The lower leg of a walking robot starts in a housing whose open face needs a cover against grit and stones. Measured from the knee axis down the leg, that face is a 50 mm disc around the axis, then narrows from 42 mm to 37 mm at its end, 100 mm down; it has a 24 mm round opening at the axis, a 12 mm wide duct, and a pocket for circuit boards, 33 mm wide, from 37 to 86 mm. Six M2.5 threads sit 15 mm either side of the middle line, at −7, 31 and 94 mm. A 3.5 mm loom runs along the duct with its top about 0.3 mm proud of the face. Six covers a year, removed for access to the boards.

The loom stands proud, so a flat plate would pinch it. The cover needs a raised middle, and printed PA12 gives that without a tool.

The plate is 2.5 mm thick, 39 mm wide at the knee, where it ends in a half circle, and 36 mm at the other end. It stays inside the housing's edges and still laps the board pocket by at least 1.7 mm a side.

Along the middle runs a ridge, 3 mm high and 24 mm wide at its base, with bevelled edges that shed stones. A groove 14 mm wide and 3 mm deep under it gives the loom its room and leaves a 2.5 mm roof. The ridge can't be much wider: the 4.7 mm screw heads beside it clear its foot by about 1 mm.

There is no gasket, so it keeps out grit but not fine dust.

CAD program (FreeCAD, mm):

```python
"""Knee cover."""

import FreeCAD as App
import Part
from FreeCAD import Vector

CLEAR = {2.5: 2.9, 3: 3.4, 4: 4.5, 5: 5.5, 6: 6.6, 8: 9}
COVER_T = 2.5
KNEE_POCKET = (37, 86)
KNEE_DUCT_W = 12
KNEE_COVER_W, KNEE_COVER_L, KNEE_BULGE_W, KNEE_BULGE = (39, 36), 98, 24, 3
KNEE_END_HOLES = [(-7, s * 15) for s in (1, -1)]
KNEE_RIM_HOLES = [(x, s * 15) for x in (31, 94) for s in (1, -1)]
KNEE_COVER_SCREWS = KNEE_END_HOLES + KNEE_RIM_HOLES


def slot(start, end, width, height):
    r = width / 2
    a, b = Vector(*start, 0), Vector(*end, 0)
    along = (b - a).normalize() * r
    side = Vector(-along.y, along.x, 0)
    outline = Part.Wire([
        Part.Arc(a + side, a - along, a - side).toShape(),
        Part.LineSegment(a - side, b - side).toShape(),
        Part.Arc(b - side, b + along, b + side).toShape(),
        Part.LineSegment(b + side, a + side).toShape(),
    ])
    return Part.Face(outline).extrude(Vector(0, 0, height))


def cover_layer(z, top_w, bottom_w, length, height):
    left, right = Vector(0, top_w / 2, z), Vector(0, -top_w / 2, z)
    arc = Part.Arc(left, Vector(-top_w / 2, 0, z), right).toShape()
    sides = Part.makePolygon([
        right,
        Vector(length, -bottom_w / 2, z),
        Vector(length, bottom_w / 2, z),
        left,
    ])
    layer = Part.Face(Part.Wire([arc] + sides.Edges)).extrude(Vector(0, 0, height))
    # the two upright edges at the far end
    corners = [e for e in layer.Edges
               if e.CenterOfMass.x > length - 0.01 and abs(e.CenterOfMass.y) > 1]
    return layer.makeFillet(3, corners)


cover = cover_layer(0, *KNEE_COVER_W, KNEE_COVER_L, COVER_T)
bulge = cover_layer(COVER_T, KNEE_BULGE_W, KNEE_BULGE_W - 2, KNEE_COVER_L - 8, KNEE_BULGE)
cover = cover.fuse(bulge).removeSplitter()
top_edges = [e for e in cover.Edges if e.CenterOfMass.z > COVER_T + KNEE_BULGE - 0.01]
cover = cover.makeChamfer(KNEE_BULGE - 0.5, top_edges)

cover = cover.cut(slot((0, 0), (KNEE_POCKET[1] - 10, 0), KNEE_DUCT_W + 2, KNEE_BULGE))
for x, y in KNEE_COVER_SCREWS:
    cover = cover.cut(Part.makeCylinder(CLEAR[2.5] / 2, COVER_T, Vector(x, y, 0)))

result = cover
Part.show(result)
```
